A 39.5 g quadcopter lands on ponds and pools, and this hull keeps it afloat either way up. Heights are from the hull's underside; x and y are from the craft's centre.

Requirements:
- Fit over four ducts at x, y = ±23, pushed on from below. They are 19.0 mm in outer radius at z = 10.7 and 19.1 at z = 15.2, then flare to a lip of 21.6 mm radius with its underside at z = 16.8.
- Leave the middle open: equipment and leads reach 31.6 mm from the centre.
- Upright, still water stays below the motor bells at z = 7.2. Inverted, it stays off the blades, whose tops are at about z = 12.9.
- A separate flat floor, 1.5 mm thick, closes the underside flush.
- Hull and floor weigh 8 g at most, and float the craft even when holed.
- Stay within 130 mm square.
- Withstand a 4.5 kPa slap from the water.
- 2,000 a year, plus spares.

Rigid closed-cell polystyrene board of 150 kg/m³ keeps floating when it is holed, and can be routed without a moulding tool. Solid, the slab would weigh 18.6 g, so eight chambers are cut from below. With the floor, 46.7 cm³ of foam remains: 7.0 g, and still more displacement than the craft needs.

The octagon is 116 mm across, which gives about 5.6 mm of draught upright. Its 19 mm thickness keeps the inverted waterline an estimated 0.7 mm off the blades.

Bores of 18.8 mm radius grip the ducts by 0.4 to 0.6 mm on the diameter. A ledge at z = 16.8 meets the lips, and a 1.8 mm chamfer clears the flare. Above z = 14 the chambers step back, which leaves a thick ring under that ledge.

The outer wall is 2 mm; deck and bulkheads are 1.5 mm. The widest panel spans about 16.4 mm between its walls; reckoned as a long strip, simply supported, the slap puts an estimated 0.75 × 0.0045 × 16.4² / 1.5² = 0.4 MPa into it, still to be tested. Chamber corners of 3.5 mm radius suit the cutter. The floor's rebate leaves a 1 mm rim.

The part in build123d (millimetres):

```python
"""Hull."""

import math
from build123d import *

MOTOR_XY = 23
DECK = 19  # 13.5 stand above the water
HULL_WIDTH = 116
HULL_CORNER = 22
HULL_EDGE = 0.5
OPENING_R = 22
CUSP_R = 6
GRIP_R = 18.8  # the foam grips the ducts, 0.4 to 0.6 tight on the diameter
WELL_HALF = 32.5  # open middle between the cusps
SEAT_CHAMFER = 1.8  # clears the bell mouths
HULL_WALL, HULL_SKIN = 2, 1.5  # the outer wall; deck, floor, inner wall and bulkheads
CHAMBER_R, CHAMBER_STEP_Z = 3.5, 14  # above the step, the inner wall thickens into the ring that seats the ducts
FLOOR_LIP = 1
FLOOR_R = 5
WALL = 0.8
LIP_Z = 17.6
SHOULDER_Z = LIP_Z - WALL
ON_BASE = (Align.CENTER, Align.CENTER, Align.MIN)
CUSP_AT = MOTOR_XY + math.sqrt((OPENING_R + CUSP_R) ** 2 - MOTOR_XY ** 2)


def turned(points, angle):
    c, s = math.cos(math.radians(angle)), math.sin(math.radians(angle))
    return [(c * x - s * y, s * x + c * y) for x, y in points]


def hull_outline(inset=0, radius=0):
    with BuildSketch() as outline:
        slab = Rectangle(HULL_WIDTH - 2 * inset, HULL_WIDTH - 2 * inset)
        chamfer(slab.vertices(), HULL_CORNER - inset * (2 - math.sqrt(2)))
        if radius:
            fillet(outline.vertices(), radius)
    return outline.sketch


def hull_plan(inset=0, radius=0):
    outline = hull_outline(inset, radius)
    with BuildSketch() as plan:
        add(outline)
        with GridLocations(2 * MOTOR_XY, 2 * MOTOR_XY, 2, 2):
            Circle(GRIP_R, mode=Mode.SUBTRACT)
        Rectangle(2 * WELL_HALF, 2 * WELL_HALF, mode=Mode.SUBTRACT)
    return plan.sketch


def chamber_core(opening_r):
    """Through the centres of a chamber's corners. It lies between the bulkhead behind a cusp and the one on a diagonal."""
    outline, off = hull_outline(HULL_WALL + CHAMBER_R), HULL_SKIN / 2 + CHAMBER_R
    slant = off * math.sqrt(2)
    with BuildSketch() as core:
        add(outline)
        Polygon((MOTOR_XY, off), (HULL_WIDTH, off), (HULL_WIDTH, HULL_WIDTH - slant), (MOTOR_XY, MOTOR_XY - slant), align=None, mode=Mode.INTERSECT)
        with Locations((MOTOR_XY, MOTOR_XY)):
            Circle(opening_r + HULL_SKIN + CHAMBER_R, mode=Mode.SUBTRACT)
    return core.sketch


def chamber_plan(opening_r):
    core = chamber_core(opening_r)
    with BuildSketch() as plan:
        offset(core, amount=CHAMBER_R)
    return plan.sketch


def hull_chambers():
    """The two chambers behind one cusp."""
    lower, upper = chamber_plan(GRIP_R), chamber_plan(OPENING_R)
    with BuildPart() as chambers:
        extrude(lower, amount=CHAMBER_STEP_Z, dir=(0, 0, 1))
        extrude(upper, amount=DECK - HULL_SKIN, dir=(0, 0, 1))
        mirror(about=Plane.XZ)
    return chambers.part


def opening_quarter():
    """Points along one rotor opening and the cusp that follows it."""
    share = CUSP_R / (OPENING_R + CUSP_R)
    along, across = CUSP_AT + (MOTOR_XY - CUSP_AT) * share, MOTOR_XY * share
    far = MOTOR_XY + OPENING_R / math.sqrt(2)
    return [(along, across), (far, far), (across, along), (0, CUSP_AT - CUSP_R), (-across, along)]


plan, rebate, chambers = hull_plan(), hull_outline(FLOOR_LIP, FLOOR_R), hull_chambers()
with BuildPart() as hull:
    extrude(plan, amount=DECK)
    chamfer(hull.faces().sort_by(Axis.Z)[-1].outer_wire().edges(), HULL_EDGE)
    with BuildSketch(Plane.XY.offset(SHOULDER_Z)):
        with BuildLine():
            for quarter in range(4):
                start, far, end, tip, beyond = turned(opening_quarter(), 90 * quarter)
                ThreePointArc(start, far, end)
                ThreePointArc(end, tip, beyond)
        make_face()
    extrude(amount=DECK - SHOULDER_Z, mode=Mode.SUBTRACT)
    with Locations((0, 0, SHOULDER_Z - SEAT_CHAMFER)), GridLocations(2 * MOTOR_XY, 2 * MOTOR_XY, 2, 2):
        Cone(GRIP_R, GRIP_R + SEAT_CHAMFER, SEAT_CHAMFER, align=ON_BASE, mode=Mode.SUBTRACT)
    extrude(rebate, amount=HULL_SKIN, mode=Mode.SUBTRACT)
    with PolarLocations(0, 4):
        add(chambers, mode=Mode.SUBTRACT)

result = hull.part
```
